Design the carrier for the electronics inside a buoy's dry canister, 140 mm in bore (122 mm over the top 24 mm). Three a year.

Datum: the canister's axis and the underside of its lid, z down. The lid has M5 threads at x ±40, y 1, and a 4 mm dowel at x 40, y 14. Leads come down through its middle.

On the −y side go two boards: 90 × 60 (holes 80 × 50) centred at z 61, and 90 × 42 (holes 80 × 32) at z 140. On the +y side go two units with holes 39 × 34: a motion sensor, 24 thick, centred on the axis at z 62, and a modem at z 143. Leads cross between the sides. All take M3 screws.

A shelf with the battery, 1.4 kg together, hangs at z 177 from M4 screws at x ±34, y −31. The battery's cradle is steadied sideways at z 267, by an O-ring in the canister's bottom cap. The motion sensor must not shake against the lid.

One bent sheet holds everything. It is 2.5 mm 5052 aluminium, which takes the 3 mm bends and needs no coating in a dry canister.

Seen from the side it is a Z: two ears under the lid, an upright web, and a foot for the shelf. The web's face lies 12 mm off the axis, half the sensor's thickness, which puts the sensor's middle on the axis. A flat web would flex under the sensor, so its sides are bent into flanges 18.5 mm deep. They stop 18 mm short of each end, clear of the other bends.

A notch 64 mm wide between the ears lets the leads down, and a 52 × 20 mm window passes them through the web. Holes for pressed-in nuts and standoffs are drilled after bending, so their positions don't depend on the bends. A 4.1 mm hole in one ear fits the dowel. With the other ear's screw in its 5.5 mm hole, 81 mm away, it sets the sensor's heading to about 0.2° either way.

CAD program (build123d, mm):

```python
"""Tray. Its two ears lie on z = 0, under the lid; its foot carries the battery shelf.

Here z points up, against the brief's. The constants in _Z are heights from the buoy's deck, 86 above the lid's underside.
"""

from build123d import *

LEAD = 0.5  # edges this near to RIB_Y are taken as the flanges' corners
BOND = 0.1
CLEAR = {3: 3.4, 4: 4.5, 5: 5.5, 6: 6.6, 8: 9, 10: 11, 16: 17.5}
CLINCH_HOLE = {3: 4.2, 4: 5.4}
HANGER_L = 68
HANGER_SEAT = 3
CAP_FLOOR = 24
CAP_Z = 2 * HANGER_SEAT - HANGER_L
SHEET_T, SHEET_R, SHEET_CORNER = 2.5, 3, 3
WEB_Y = -12  # the web's inner face, half a motion sensor off the axis
TRAY_W, TRAY_Z, SHELF_Z = 96, CAP_Z - CAP_FLOOR, -263
EAR_W, EAR_Y, NOTCH_Z, FOOT_Y = 16, 22, -109, -42
RIB_Y, RIB_END = 4, 18  # two flanges make a stiff channel of the web that carries the motion sensor
EAR_SCREWS = [(side * (TRAY_W - EAR_W) / 2, 1) for side in (1, -1)]
EAR_DOWEL_D = 4
EAR_DOWEL_AT = ((TRAY_W - EAR_W) / 2, 14)
FOOT_SCREWS = [(side * 34, -31) for side in (1, -1)]
WINDOW_W, WINDOW_H, WINDOW_Z = 52, 20, -192
LOGGER_HOLES = (80, 50)
LOGGER_Z = -147
POWER_HOLES = (80, 32)
POWER_Z = -226
UNIT_HOLES = (39, 34)
MOTION_Z = -148
MODEM_Z = -229


def corners(size, z=0):
    return [(i * size[0] / 2, z + j * size[1] / 2) for i in (1, -1) for j in (1, -1)]


TRAY_STANDOFFS = corners(LOGGER_HOLES, LOGGER_Z) + corners(POWER_HOLES, POWER_Z)
TRAY_NUTS = corners(UNIT_HOLES, MOTION_Z) + corners(UNIT_HOLES, MODEM_Z)


def folded(plane, line, thickness, radius):
    """The edge view of a bent sheet, from the corners of its middle line."""
    line = [Vector(*p) for p in line]
    ways = [(b - a).normalized() for a, b in zip(line, line[1:])]
    turns = list(zip([ways[0]] + ways, ways + [ways[-1]]))
    mitres = [Vector(-(a + b).Y, (a + b).X) * (thickness / 2 / (1 + a.dot(b))) for a, b in turns]
    with BuildSketch(plane) as edge_view:
        with BuildLine():
            Polyline(*[p + m for p, m in zip(line, mitres)], *[p - m for p, m in zip(line, mitres)][::-1], close=True)
        make_face()
        for corner, mitre, (a, b) in list(zip(line, mitres, turns))[1:-1]:
            inward = mitre if a.cross(b).Z > 0 else -mitre
            fillet(edge_view.vertices().sort_by_distance(corner + inward)[0], radius)
            fillet(edge_view.vertices().sort_by_distance(corner - inward)[0], radius + thickness)
    return edge_view.sketch


web, foot = WEB_Y - SHEET_T / 2, SHELF_Z - TRAY_Z + SHEET_T / 2
rib = TRAY_W / 2 + SHEET_R + SHEET_T / 2
with BuildPart() as tray:
    extrude(folded(Plane.YZ, [(EAR_Y, -SHEET_T / 2), (web, -SHEET_T / 2), (web, foot), (FOOT_Y, foot)], SHEET_T, SHEET_R), TRAY_W / 2, both=True)
    channel = folded(Plane.XY.offset(-RIB_END), [(-rib, RIB_Y), (-rib, web), (rib, web), (rib, RIB_Y)], SHEET_T, SHEET_R)
    extrude(channel, TRAY_Z - SHELF_Z - 2 * RIB_END, dir=(0, 0, -1))
    fillet([edge for edge in tray.edges().filter_by(Axis.X) if abs(edge.center().Y - RIB_Y) < LEAD], SHEET_CORNER)
    with BuildSketch(Plane.XZ):
        RectangleRounded(TRAY_W - 2 * EAR_W, 2 * (TRAY_Z - NOTCH_Z), SHEET_CORNER)
        with Locations((0, WINDOW_Z - TRAY_Z)):
            RectangleRounded(WINDOW_W, WINDOW_H, SHEET_CORNER)
        with Locations(*[(x, z - TRAY_Z) for x, z in TRAY_STANDOFFS + TRAY_NUTS]):
            Circle(CLINCH_HOLE[3] / 2)
    extrude(amount=TRAY_W, both=True, mode=Mode.SUBTRACT)
    tips = tray.edges().filter_by(Axis.Z).group_by(Axis.Y)
    fillet(tips[0] + tips[-1], SHEET_CORNER)
    with Locations(*EAR_SCREWS):
        Hole(CLEAR[5] / 2)
    with Locations(EAR_DOWEL_AT):
        Hole((EAR_DOWEL_D + BOND) / 2)
    with Locations(*FOOT_SCREWS):
        Hole(CLINCH_HOLE[4] / 2)

result = tray.part
```
